Behind a servo motor's housing, this part carries the rear bearing, the resolver and the terminal box. Measure rearward from its front joint. In front is a 105 mm bore, 8 deep, with M4 threads, one of them 34 mm left of the axis and 50 mm above it as seen from behind, and M5 threads mirrored to them, each at quarter turns; long M5 screws from the brake housing pass through to the latter. That housing enters at 58 mm with a 105 mm spigot, 7 long. An O-ring of 102 × 2 mm on the spigot seals each of the two joints. The winding's links reach back to −5.8 mm, 30 to 48 mm from the axis. The 6204 bearing (47 mm outside) lies from −5 to 9, must slide, and bears on a 2.2 mm wave washer and a bore circlip. The resolver, 52.4 mm across, lies from 16 to 36; its flange seats at 22 with three M3 screws on a 64 mm circle. The box sits 56.6 mm above the axis on four M4 screws, 34 × 33 mm, centred at 30.5. The grommet in its floor, 31 mm across, is centred at 32 and hangs 0.4 mm below that seat. Three 3.6 mm phase leads and two thin wires pass up to it from the winding, with the resolver's and the brake's leads. Load 170 N, 110 °C, IP65, 3,000 a year.

The shape is a thin shell with many seats, so die casting in A380 suits 3,000 a year. The outside has 0.6° of draft and the core 1.4°. Hollow corners between the round and the square wall avoid thick lumps.

A 4 mm wall carries a 59 mm hub, braced by three ribs. The bearing's bore runs straight through, so the outer ring can float as the motor warms. The resolver's seat is bored together with it, which keeps the two concentric. The hub is about 3 mm thick round the resolver.

Four M4 screws hold this piece on their own. The brake housing can therefore come off while bearing and resolver stay in place.

A 22 × 7 mm slot, 43.5 mm above the axis, passes the winding's leads. A 33 mm window in the milled top leads them on into the box.

The part in FreeCAD (millimetres):

```python
"""End bell. Z runs to the rear from the front joint, with Y up.

The constants that end in _Z are stations behind the motor's flange face: this piece begins at BELL_Z, the brake housing at REAR_Z and its cover at COVER_Z.
"""

import math
import FreeCAD as App
import Part
from FreeCAD import Vector

FRAME = 116  # over the flats of flange and rear end
TIE_X, TIE_Y = 34, 50  # one tie screw; the others follow at quarter turns
REGISTER_D, SPIGOT_L, SPIGOT_PLAY = 105, 7, 0.08  # every body joint has this register
SPIGOT_BORE = 98
RING_GROOVE_D = 102
RING_GROOVE_W = 2.65
RING_AT = 3.2  # from the joint face to the middle of the groove
LEAD_IN = 0.5
STOCK = 0.5  # machining stock on the die castings
CAST_R = 0.8  # their inside corners
TAP_DRILL = {3: 2.5, 4: 3.3, 5: 4.2, 6: 5, 8: 6.8}
CLEAR = {3: 3.4, 4: 4.5, 5: 5.5}
BELL_Z = 230
REAR_Z = 288
COVER_Z = 333
REGISTER_DEPTH = SPIGOT_L + 1
REAR_CORNER, OUTER_DRAFT, CORE_DRAFT = 12, 0.6, 1.4
WALL_T = 4
TUBE_IN_D, TUBE_OUT_D = 101.4, 111.6  # the round wall at its root
BELL_POCKET_W = 108
DECK = 56.6  # milled seat of the box, above the axis
BELL_WINDOW_D = 33
REAR_BEARING = (20, 47, 14)  # 6204
REAR_BEARING_Z, BEARING_LEAD = BELL_Z - 5, 1  # the outer ring floats in a through bore
WAVE_HIGH = 2.2
BORE_CLIP_Z = REAR_BEARING_Z + REAR_BEARING[2] + WAVE_HIGH
BORE_CLIP_GROOVE = 49.5
BORE_CLIP_SLOT = 1.85
BELL_NOSE_D, BELL_HUB_D, BELL_RIB, BELL_BOSS_D = 55, 59, (3, 5), 8.5  # the ribs: thick, high
RESOLVER_Z = 246
RESOLVER_SEAT = 6
RESOLVER_OD = 52.4
RESOLVER_CIRCLE = 64
RESOLVER_START = 30
RESOLVER_THREAD, RESOLVER_DEPTH = 7, 8.5  # M3
RESOLVER_RELIEF = (4.8, 10.5, 3)  # cores the bosses of these screws from the front
WIRE_SLOT, WIRE_SLOT_R = (22, 7), 43.5  # takes the winding's leads through the bearing wall
BELL_SPOT_D = 7.5
TIE_SPOT = 0.3
BOX_Z = 267
HOLD_DOWN_PITCH, HOLD_DOWN_Y = (34, 33), -6.5  # M4
GROMMET_Y = -5
ORIGIN, AXIS = Vector(0, 0, 0), Vector(0, 0, 1)


def slope(angle):
    return math.tan(math.radians(angle))


def polar(r, angle):
    return r * math.cos(math.radians(angle)), r * math.sin(math.radians(angle))


def ring_of(circle, count, start=0):
    return [polar(circle / 2, start + k * 360 / count) for k in range(count)]


def grid_of(x, y):
    return [(-x / 2, -y / 2), (x / 2, -y / 2), (x / 2, y / 2), (-x / 2, y / 2)]


TIES = [(TIE_X, TIE_Y), (-TIE_Y, TIE_X), (-TIE_X, -TIE_Y), (TIE_Y, -TIE_X)]
BELL_SCREWS = [(-x, y) for x, y in TIES]
HOLD_DOWN = [(x, HOLD_DOWN_Y + y) for x, y in grid_of(*HOLD_DOWN_PITCH)]
RESOLVER_SCREWS = ring_of(RESOLVER_CIRCLE, 3, RESOLVER_START)


def turned(points):
    """A round piece from its half section through points (r, z); a third number rounds that corner."""
    corners = [Vector(p[0], 0, p[1]) for p in points]
    path = []
    for k, p in enumerate(points):
        at = corners[k]
        if len(p) > 2:
            back = (corners[k - 1] - at).normalize()
            ahead = (corners[(k + 1) % len(corners)] - at).normalize()
            half = back.getAngle(ahead) / 2
            reach = p[2] / math.tan(half)
            middle = at + (back + ahead).normalize() * (p[2] / math.sin(half) - p[2])
            path.append([at + back * reach, middle, at + ahead * reach])
        else:
            path.append([at])
    edges = []
    for k, corner in enumerate(path):
        if len(corner) == 3:
            edges.append(Part.Arc(*corner).toShape())
        edges.append(Part.LineSegment(corner[-1], path[(k + 1) % len(path)][0]).toShape())
    return Part.Face(Part.Wire(edges)).revolve(ORIGIN, AXIS, 360)


def contour(arcs, z, grow=0):
    """A closed wire at height z, counterclockwise through arcs (x, y, r, from, to) and the lines between them."""
    path = []
    for x, y, r, start, end in arcs:
        r += grow if end > start else -grow
        ways = [polar(r, angle) for angle in (start, (start + end) / 2, end)]
        path.append([Vector(x + u, y + v, z) for u, v in ways])
    edges = []
    for k, arc in enumerate(path):
        edges.append(Part.Arc(*arc).toShape())
        following = path[(k + 1) % len(path)][0]
        if (following - arc[2]).Length > 1e-5:
            edges.append(Part.LineSegment(arc[2], following).toShape())
    return Part.Wire(edges)


def drafted(arcs, z, height, draft):
    """A solid on a contour at z that widens with its height; a negative draft narrows it."""
    far = contour(arcs, z + height, abs(height) * slope(draft))
    return Part.makeLoft([contour(arcs, z), far], True, True)


def floor_edges(shape, z):
    """The edges that lie at height z."""
    return [e for e in shape.Edges
            if abs(e.CenterOfMass.z - z) < 1e-4 and all(abs(v.Z - z) < 1e-4 for v in e.Vertexes)]


def tapped(d, thread_depth, depth):
    """A blind hole with its drill point, down from z = 0, and the thread in it."""
    drill = TAP_DRILL[d] / 2
    return turned([(0, 0), (d / 2, 0), (d / 2, -thread_depth), (drill, -thread_depth),
                   (drill, -depth), (0, -depth - drill * slope(20))])


def core_pin(d, depth, draft):
    """A tapered pin of the die, up from z = 0, with a rounded end."""
    return turned([(0, 0), (d / 2, 0), (d / 2 - depth * slope(draft), depth, d / 6), (0, depth)])


def spigot_contour(face, way):
    """A spigot that stands on the joint face at z = face, from its tip to its root."""
    r, tip = (REGISTER_D - SPIGOT_PLAY) / 2, face + way * SPIGOT_L
    return [(r - LEAD_IN, tip), (r, tip - way * LEAD_IN), (r, face)]


def register_contour(face, way):
    """The bore that takes a spigot, from its mouth at z = face inward; the mouth leads the O-ring in."""
    r = REGISTER_D / 2
    return [(r + 0.5, face), (r, face + way * 1.2), (r, face + way * REGISTER_DEPTH)]


def ring_groove(face, way):
    middle, r = face + way * RING_AT, RING_GROOVE_D / 2
    low, high = middle - RING_GROOVE_W / 2, middle + RING_GROOVE_W / 2
    return turned([(r, low), (r + 3, low), (r + 3, high), (r, high)])


def rear_width(station):
    """Bell and rear housing share one draft and reach the frame's size at the cover."""
    return FRAME - 2 * (COVER_Z - station) * slope(OUTER_DRAFT)


def square_shell(front, back):
    """The outer body between two stations as cast, with z = 0 at the front one."""
    width = rear_width(back + STOCK)
    r = REAR_CORNER + (width - FRAME) / 2
    c = width / 2 - r
    arcs = [(c, c, r, 0, 90), (-c, c, r, 90, 180), (-c, -c, r, 180, 270), (c, -c, r, 270, 360)]
    return drafted(arcs, back - front + STOCK, front - back - 2 * STOCK, -OUTER_DRAFT)


def corner_pockets(width, z, height):
    """The four hollows between the round wall and the square one, up from their floor."""
    half, tube, tip, corner = width / 2, TUBE_OUT_D / 2, 1.5, REAR_CORNER - 4.5
    along = math.sqrt((tube + tip) ** 2 - (half - tip) ** 2)
    angle = math.degrees(math.atan2(along, half - tip))
    pocket = drafted([
        (half - corner, half - corner, corner, 0, 90),
        (along, half - tip, tip, 90, 270 - angle),
        (0, 0, tube, 90 - angle, angle),
        (half - tip, along, tip, angle - 180, 0)], z, height, CORE_DRAFT)
    pocket = pocket.makeFillet(CAST_R, floor_edges(pocket, z))
    return [pocket.rotated(ORIGIN, AXIS, k * 90) for k in range(4)]


def spigot_blank():
    """A spigot as cast, in front of z = 0, with its stock."""
    r = REGISTER_D / 2 + STOCK
    return turned([(0, -SPIGOT_L - STOCK), (r, -SPIGOT_L - STOCK), (r + 0.3, 0), (0, 0)])


def round_room(length, r, root):
    """The room inside the round wall, drawn to the rear from the wall's root."""
    return turned([(r, root), (r + (length - root) * slope(CORE_DRAFT), length), (0, length), (0, root)])


def joint_cuts(length):
    """What the lathe takes off a body ring: the front face round its spigot, the rear face and its register."""
    front = turned([(FRAME, 0), *reversed(spigot_contour(0, -1)), (REGISTER_D / 2 - LEAD_IN, -2 * SPIGOT_L), (FRAME, -2 * SPIGOT_L)])
    back = turned([(FRAME, length), *register_contour(length, -1), (SPIGOT_BORE / 2, length - REGISTER_DEPTH), (SPIGOT_BORE / 2, length + 2), (FRAME, length + 2)])
    return [front, ring_groove(0, -1), back]


BELL_L = REAR_Z - BELL_Z
BELL_HUB_END = RESOLVER_Z + RESOLVER_SEAT - BELL_Z
BELL_STEP = BELL_HUB_END - RESOLVER_SEAT - 0.3
BELL_BORE = [  # from the rear: the resolver's seat, then the bearing's
    (RESOLVER_OD / 2 + LEAD_IN, BELL_HUB_END), (RESOLVER_OD / 2, BELL_HUB_END - LEAD_IN), (RESOLVER_OD / 2, BELL_STEP),
    (REAR_BEARING[1] / 2 + LEAD_IN, BELL_STEP), (REAR_BEARING[1] / 2, BELL_STEP - LEAD_IN),
    (REAR_BEARING[1] / 2, BEARING_LEAD - SPIGOT_L), (REAR_BEARING[1] / 2 + BEARING_LEAD, -SPIGOT_L)]


def bearing_hub():
    """The bearing hub, with the bosses of the resolver's screws; the first boss is on +x."""
    hub, boss, r = BELL_HUB_D / 2, BELL_BOSS_D / 2, 1.5
    angle = math.degrees(math.asin((boss + r) / (hub + r)))
    arcs = []
    for k in (0, 120, 240):
        arcs += [
            (*polar(hub + r, k - angle), r, k + 180 - angle, k + 90),
            (*polar(RESOLVER_CIRCLE / 2, k), boss, k - 90, k + 90),
            (*polar(hub + r, k + angle), r, k + 270, k + 180 + angle),
            (0, 0, hub, k + angle, k + 120 - angle)]
    return drafted(arcs, WALL_T, BELL_HUB_END + STOCK - WALL_T, -1.2)


def hub_ribs():
    """The ribs from the bosses to the round wall; the first one is on +x."""
    inner, outer = RESOLVER_CIRCLE / 2, TUBE_IN_D / 2 + 1
    top, bottom = WALL_T + BELL_RIB[1], WALL_T - 1
    half = BELL_RIB[0] / 2
    foot = half + (top - bottom) * slope(4)
    profile = Part.makePolygon([
        Vector(inner, -foot, bottom), Vector(inner, foot, bottom),
        Vector(inner, half, top), Vector(inner, -half, top), Vector(inner, -foot, bottom)])
    rib = Part.Face(profile).extrude(Vector(outer - inner, 0, 0))
    return [rib.rotated(ORIGIN, AXIS, angle) for angle in (0, 120, 240)]


def end_bell_casting():
    nose = -SPIGOT_L - STOCK
    casting = square_shell(BELL_Z, REAR_Z).fuse(spigot_blank()).removeSplitter()
    casting = casting.cut(turned([
        (BELL_NOSE_D / 2, nose), (SPIGOT_BORE / 2, nose),
        (SPIGOT_BORE / 2 - 0.5, 0, CAST_R), (BELL_NOSE_D / 2 + 0.5, 0, CAST_R)]))

    # the room round hub and ribs
    room = round_room(BELL_L + STOCK, TUBE_IN_D / 2, WALL_T).cut(bearing_hub())
    for rib in hub_ribs():
        room = room.cut(rib)
    room = room.removeSplitter()
    room = room.makeFillet(CAST_R, floor_edges(room, WALL_T))
    casting = casting.cut(room.rotated(ORIGIN, AXIS, RESOLVER_START))

    for pocket in corner_pockets(BELL_POCKET_W, WALL_T, BELL_L):
        casting = casting.cut(pocket)

    # way of the winding's leads
    r = WIRE_SLOT[1] / 2
    x = WIRE_SLOT[0] / 2 - r
    casting = casting.cut(drafted([(x, WIRE_SLOT_R, r, -90, 90), (-x, WIRE_SLOT_R, r, 90, 270)], 0, WALL_T + 1, 2))

    for x, y in RESOLVER_SCREWS:
        casting = casting.cut(core_pin(*RESOLVER_RELIEF).translated(Vector(x, y, 0)))
    return casting


bosses = RESOLVER_CIRCLE / 2 + BELL_BOSS_D
cuts = joint_cuts(BELL_L)
cuts.append(turned([(REGISTER_D, -SPIGOT_L), *reversed(BELL_BORE), (bosses, BELL_HUB_END), (bosses, BELL_L), (0, BELL_L), (0, -2 * SPIGOT_L), (REGISTER_D, -2 * SPIGOT_L)]))
cuts.append(Part.makeCylinder(BORE_CLIP_GROOVE / 2, BORE_CLIP_SLOT, Vector(0, 0, BORE_CLIP_Z - BELL_Z)))
for x, y in TIES:
    cuts.append(Part.makeCylinder(CLEAR[5] / 2, WALL_T, Vector(x, y, 0)))
for x, y in BELL_SCREWS:  # its own screws keep bearing and resolver in place when the brake comes off
    cuts.append(Part.makeCylinder(BELL_SPOT_D / 2, WALL_T, Vector(x, y, WALL_T - TIE_SPOT)))
    cuts.append(Part.makeCylinder(CLEAR[4] / 2, WALL_T, Vector(x, y, -TIE_SPOT)))
for x, y in RESOLVER_SCREWS:
    cuts.append(tapped(3, RESOLVER_THREAD, RESOLVER_DEPTH).translated(Vector(x, y, BELL_HUB_END)))
# the box's seat
cuts.append(Part.makeBox(2 * FRAME, 5, 3 * BELL_L, Vector(-FRAME, DECK, -1.5 * BELL_L)))
# way of the leads, and the box's screws
cuts.append(Part.makeCylinder(BELL_WINDOW_D / 2, 15, Vector(0, DECK, BOX_Z + GROMMET_Y - BELL_Z), Vector(0, -1, 0)))
for x, y in HOLD_DOWN:
    cuts.append(Part.makeCylinder(4 / 2, 15, Vector(x, DECK, BOX_Z + y - BELL_Z), Vector(0, -1, 0)))

bell = end_bell_casting()
for cut in cuts:
    bell = bell.cut(cut)

result = bell.removeSplitter()
Part.show(result)
```
